Please design the cover over the motor and mains wiring of a benchtop vacuum pump. Datum is the steel frame's centre, on the deck; front is +y, in mm.

The frame's 1.5 thick front and rear panels lean inward 6° from y=±121. They measure 155.5 and 167.5 up the slope, are 193 wide at the top with 19 corners, and need steadying there. Their controls must stay accessible. Side flanges lean 5° from x=±112.5, with M4 nuts at y=±108, 14 up.

A fan guard, 127.4 across, rises through the top at (25,-15). Its three ears take 2.9 screws from below, on radius 71 at 60°, 180° and 300°, upper faces at height 160.

Flat deck runs from x=-120 to 123.5 and y=±128. Air must leave beside the motor, but a 12 mm finger must not enter. Wet bench. Hand tools must free the hood. Yearly need: 4,000.

The hood encloses mains wiring, so it is moulded in flame-retardant polypropylene. It is an arch with 3 mm walls, open at front and rear where the steel panels already close it.

Sides and ends lean 5° and 6°, like the frame. The same slopes release the moulding and let the core shut off both end openings without slides.

A lip overlaps the top edge of each panel by about 3.6 mm. Four ribs stand 0.1 to 0.3 mm behind each panel, so its free edge is held between lip and ribs. The ribs' slanted feet lead the edge in.

Four M4 side screws hold it, in 5 mm holes that allow 0.5 mm of error each way. The top has a 129 mm hole for the guard, and three bosses reach down to its ears.

Seven vents, about 5 mm wide, sit in the side next to the motor. They stop a 12 mm finger and need only one slide.

The part in build123d (millimetres):

```python
"""Hood."""

from math import cos, radians, sin, tan
from build123d import *

WALL = 3  # of the large mouldings
TANK_H = 236
FIELD = TANK_H + WALL
HOOD_X, HOOD_W, HOOD_D, HOOD_H, HOOD_R, HOOD_EDGE, LIP = 62, 231, 249, 171, 22, 3.5, 8
SIDE_LEAN, LEAN = 5, 6  # of the sides, and of the two panels
HOOD_SCREW_Y, HOOD_SCREW_UP, HOOD_HOLE = 108, 14, 5
VENTS = 7
VENT_PITCH = 10
VENT_W = 5
VENT_L = 53
VENT_UP = 112.5
GUARD_R = 64
EAR_R = 71
EAR_ANGLES = (60, 180, 300)
EAR_DROP = 11
SHEET = 1.5
PANEL_Y = HOOD_D / 2 - WALL - 0.5
PANEL_H = 167.5
BROW = 12  # the front panel is so much lower, under a deeper lip of the hood
STAYS, STAY_PITCH, STAY_L, STAY_DROP = 4, 40, 16, 10  # ribs of the hood behind each panel
FLANGE_X = HOOD_W / 2 - WALL
MOTOR_X = 87
MOTOR_Y = -15
UP, DOWN = (Align.CENTER, Align.CENTER, Align.MIN), (Align.CENTER, Align.CENTER, Align.MAX)
CUT, FLIP = Mode.SUBTRACT, Rot(180, 0, 0)


def rear(x, up, out=0):
    return Pos(x, -PANEL_Y, FIELD) * Rot(90 - LEAN, 0, 0) * Pos(0, up, out)


def side(turn, along=0, up=0):
    return Pos(HOOD_X, 0, FIELD) * Rot(0, 0, turn) * Pos(along, -FLANGE_X) * Rot(90 - SIDE_LEAN, 0, 0) * Pos(0, up)


def polar(r, angle):
    return r * cos(radians(angle)), r * sin(radians(angle))


ON_DECK = Pos(HOOD_X, 0, FIELD)
HOOD_SCREWS = [side(turn, s * HOOD_SCREW_Y, HOOD_SCREW_UP) for turn in (90, -90) for s in (-1, 1)]


def turned(*outline):
    """A solid of revolution about Z, from (radius, z) corners."""
    with BuildPart() as body:
        with BuildSketch(Plane.XZ):
            Polygon(*outline, align=None)
        revolve(axis=Axis.Z)
    return body.part


def tub(w, d, r, z0, z1, draft):
    """A block with round corners, w x d at z = 0, whose sides lean in by draft as they rise."""
    with BuildPart() as block:
        for z in (z0, z1):
            with BuildSketch(Plane.XY.offset(z)):
                RectangleRounded(w - 2 * z * tan(radians(draft)), d - 2 * z * tan(radians(draft)), r)
        loft(ruled=True)
    return block.part


def pilot(screw, deep):
    """The cored hole for a tapping screw, downward from z = 0."""
    r = round(0.4 * screw + 0.05, 2)
    return turned((0, 0), (r, 0), (r - deep / 100, -deep), (0, -deep))


def arch(inset, ends=None):
    """The hood's outer form, less inset at top and sides and less ends at front and rear."""
    with BuildPart() as form:
        with BuildSketch(Plane.XZ) as section:
            Trapezoid(HOOD_W - 2 * inset, HOOD_H - inset, 90 - SIDE_LEAN, align=(Align.CENTER, Align.MIN))
            fillet(section.vertices().group_by(Axis.Y)[-1], HOOD_R - inset)
        extrude(amount=HOOD_D, both=True)
        if ends is not None:
            with BuildSketch(Plane.YZ):
                Trapezoid(HOOD_D - 2 * ends, HOOD_H + 1, 90 - LEAN, align=(Align.CENTER, Align.MIN))
            extrude(amount=HOOD_W, both=True, mode=Mode.INTERSECT)
    return form.part


def hood_openings():
    with BuildPart() as openings:
        add(arch(LIP))
        split(bisect_by=Plane.XZ)
        with Locations((0, 0, -BROW)):
            add(arch(LIP))
    return openings.part


def vents():
    with BuildSketch() as slots:
        with GridLocations(VENT_PITCH, 0, VENTS, 1):
            SlotOverall(VENT_L, VENT_W, rotation=90)
    return slots.sketch


def stay(high):
    """A rib under the hood's top that backs the upper edge of a panel so high; its slanted foot leads the edge in."""
    edge, roof = rear(0, high, -SHEET).position - Vector(0, 0, FIELD), HOOD_H - WALL
    with BuildPart() as rib:
        with Locations((0, edge.Y + 0.1 + STAY_L / 2, roof)):
            add(tub(1.8, STAY_L, 0.4, edge.Z - STAY_DROP - roof, 1, -0.7))
        split(bisect_by=Plane(Pos(edge) * Pos(0, 0, -3) * Rot(-60, 0, 0)))
    return rib.part


drilled = True

with BuildPart() as hood:
    add(arch(0, 0))
    ends = hood.faces().sort_by(Axis.Y)
    fillet([e for f in (ends[0], ends[-1]) for e in f.edges() if e.center().Z > 1], HOOD_EDGE)
    add(arch(WALL, WALL), mode=CUT)
    add(hood_openings(), mode=CUT)
    for turn, high in ((0, PANEL_H), (180, PANEL_H - BROW)):  # each panel stands between the lip and these ribs
        with Locations(Rot(0, 0, turn)), GridLocations(STAY_PITCH, 0, STAYS, 1):
            add(stay(high))
    with Locations((MOTOR_X - HOOD_X, MOTOR_Y, HOOD_H)):
        Cone(GUARD_R + 0.2, GUARD_R + 0.6, 8, align=DOWN, mode=CUT)
        with Locations(*[(*polar(EAR_R, a), -EAR_DROP) for a in EAR_ANGLES]):  # bosses for the guard
            Cone(3, 3.2, EAR_DROP - 1, align=UP)
            add(FLIP * pilot(2.9, EAR_DROP - WALL), mode=CUT)
    with BuildSketch(Plane.YZ.offset(HOOD_W / 2)):  # vents beside the motor
        with Locations((0, VENT_UP)):
            add(vents())
    extrude(amount=-20, taper=1, mode=CUT)
    if drilled:
        with Locations(*[ON_DECK.inverse() * p for p in HOOD_SCREWS]):
            Cylinder(HOOD_HOLE / 2, 3 * WALL, mode=CUT)

result = hood.part
```
